- Joins two crossing carbon tubes in the frame of a small quad-plane drone and carries the wing above them.
- Datum: the axis of the lengthwise tube, 12 mm outside, wall 0.5 or 1 mm. The cross tube, 12 mm outside with a 0.5 mm wall, crosses at right angles with its axis 13.5 mm higher. Both run on past the joint, but at two of the three joints the cross tube ends 10 mm beyond the lengthwise tube's axis.
- The wing's flat underside is 28 mm above the datum. It has two round pockets, 10.2 mm wide and 1.5 mm deep, 14.5 mm ahead of and behind the cross tube's axis. M3 screws come down through them and reach 4.5 mm below the pocket floors.
- Loads: 34 N up or down between the tubes; 26 N pull at the front pocket; 3.4 N m about the lengthwise tube when a landing leg catches.
- The joint must come apart for repairs. Used outdoors in dry weather.
- Six a year.

Two crossed bores and two posts in one piece, six times a year: I print it in sintered PA12, with the lengthwise bore upright so that it comes out round.

Each tube gets a 17 mm collar with a 12.2 mm bore, a 2.5 mm slit and an M3 screw. Friction holds only about 1 N m of the 3.4, so a 3 mm cross pin goes through each collar and tube. It presses on the 2.4 mm nylon wall with 3,400/14.6/(3 x 2.4) = 32 MPa, below the 45 MPa or so that PA12 stands.

The posts are 9 mm thick and end 29.5 mm above the datum, on the pocket floors, with 0.6 mm of room all round. Holes of 4 mm, 8 mm deep, take melted-in M3 inserts.

The upper clamp's ear ends at 26.5 mm, 1.5 mm under the wing. Its screw sits 10.5 mm to the side, so that the washer and key pass the posts.

The model, in FreeCAD:

```python
"""Wing pylon. Crosses the front cross tube over a rail or the boom, and carries the wing on two posts."""

import math
import FreeCAD as App
import Part
from FreeCAD import Vector

TUBE = 12
RAIL_Z = 223
CROSS_STEP = 13.5
SIDES = (-1, 1)
PLAY, LEAD_IN = 0.2, 0.5  # on the diameter: the play in a clamp
COLLAR, SLIT = 17, 2.5  # an M3 screw and a trapped lock nut draw the collar on its tube, half a turn past snug; the slit stays open, also on a bore that is printed large
CROSS_PIN = 3
CROSS_PIN_LENGTH = 18
PINCH, EAR, HEAD_SEAT, NUT_SEAT, NUT_TRAP = 8.5, 9, 6, 5, 3
M3_CLEAR = 3.4
M3_NUT_FLATS = 5.7
WASHER_SEAT = 7.6
INSERT_HOLE, INSERT_DEPTH = 4, 8
PYLON_LENGTH, POST_D, POST_PITCH, POST_PILOT = 38, 9, 29, 1.5
CROSS_CLAMP_Y, CROSS_COLLAR = 10.5, 24  # a cross tube's screw and pin lie beside the tube that it crosses
WING_Z = 251

X, Y, Z = Vector(1, 0, 0), Vector(0, 1, 0), Vector(0, 0, 1)


def turned(profile):
    """A profile of (radius, height), revolved about z."""
    points = [Vector(r, 0, z) for r, z in profile]
    face = Part.Face(Part.makePolygon(points + points[:1]))
    return face.revolve(Vector(0, 0, 0), Z, 360)


def bore(diameter, floor, mouth):
    """A seat for a tube, with its play and a lead-in at each open end."""
    r = (diameter + PLAY) / 2
    return turned([(0, floor), (r + LEAD_IN, floor), (r, floor + LEAD_IN), (r, mouth - LEAD_IN), (r + LEAD_IN, mouth), (0, mouth)])


def screw_drill(diameter, start, end, x=PINCH):
    """A hole along the screw, its y toward the screw's head."""
    return Part.makeCylinder(diameter / 2, end - start, Vector(x, start, 0), Y)


def collar(clamp, start, end):
    """A clamp's z is the tube's axis, and its ear points along x."""
    ring = Part.makeCylinder(COLLAR / 2, end - start, Vector(0, 0, start))
    y, r = -NUT_SEAT - NUT_TRAP, EAR / 2
    a, b = Vector(0, y, -r), Vector(PINCH, y, -r)
    c, d = Vector(PINCH, y, r), Vector(0, y, r)
    outline = Part.Wire([
        Part.makeLine(a, b),
        Part.Arc(b, Vector(PINCH + r, y, 0), c).toShape(),
        Part.makeLine(c, d),
        Part.makeLine(d, a),
    ])
    ear = Part.Face(outline).extrude(Vector(0, NUT_SEAT + NUT_TRAP + HEAD_SEAT, 0))
    return ring.fuse(ear).removeSplitter().transformed(clamp.toMatrix())


def pinch(start, end):
    """The slit, the screw's hole, the washer's spot face, the nut's trap and the cross pin's hole."""
    slit = Part.makeBox(PINCH + EAR, SLIT, end - start, Vector(0, -SLIT / 2, start))
    corner = M3_NUT_FLATS / 2 / math.cos(math.pi / 6)
    points = []
    for i in range(6):
        angle = math.radians(60 * i)
        points.append(Vector(PINCH + corner * math.sin(angle), -NUT_SEAT, corner * math.cos(angle)))
    trap = Part.Face(Part.makePolygon(points + points[:1])).extrude(Vector(0, NUT_SEAT - COLLAR / 2, 0))
    return [
        slit,
        screw_drill(M3_CLEAR, -NUT_SEAT, HEAD_SEAT),
        screw_drill(WASHER_SEAT, HEAD_SEAT, COLLAR / 2),
        trap,
        # The cross pin goes through the tube's axis, beside the screw and parallel to it.
        screw_drill(CROSS_PIN, -CROSS_PIN_LENGTH / 2, CROSS_PIN_LENGTH / 2, x=0),
    ]


def open_clamp(body, clamp, start, end):
    for tool in [bore(TUBE, start, end)] + pinch(start, end):
        body = body.cut(tool.transformed(clamp.toMatrix()))
    return body


def along_x(origin, ear):
    return App.Placement(origin, App.Rotation(ear, X.cross(ear), X, "ZXY"))


def along_y(origin, ear):
    return App.Placement(origin, App.Rotation(ear, Y.cross(ear), Y, "ZXY"))


UP, DOWN = Vector(0, 0, 1), Vector(0, 0, -1)
PYLON_CLAMPS = (along_x(Vector(0, 0, 0), DOWN), along_y(Vector(0, CROSS_CLAMP_Y, CROSS_STEP), UP))

rail, cross = PYLON_CLAMPS
top = WING_Z - RAIL_Z + POST_PILOT
pylon = collar(rail, -PYLON_LENGTH / 2, PYLON_LENGTH / 2)
pylon = pylon.fuse(collar(cross, EAR / 2 - CROSS_COLLAR, EAR / 2))
for side in SIDES:
    post = turned([(0, 4), (POST_D / 2 - 0.2, 4), (POST_D / 2 - 0.2, 8), (POST_D / 2, 12), (POST_D / 2, top - LEAD_IN), (POST_D / 2 - LEAD_IN, top), (0, top)])
    post = post.cut(Part.makeCylinder(INSERT_HOLE / 2, INSERT_DEPTH, Vector(0, 0, top - INSERT_DEPTH)))
    pylon = pylon.fuse(post.translated(Vector(side * POST_PITCH / 2, 0, 0)))
pylon = pylon.removeSplitter()
pylon = open_clamp(pylon, rail, -PYLON_LENGTH / 2, PYLON_LENGTH / 2)
pylon = open_clamp(pylon, cross, EAR / 2 - CROSS_COLLAR, EAR / 2)

result = pylon.removeSplitter()
Part.show(result)
```
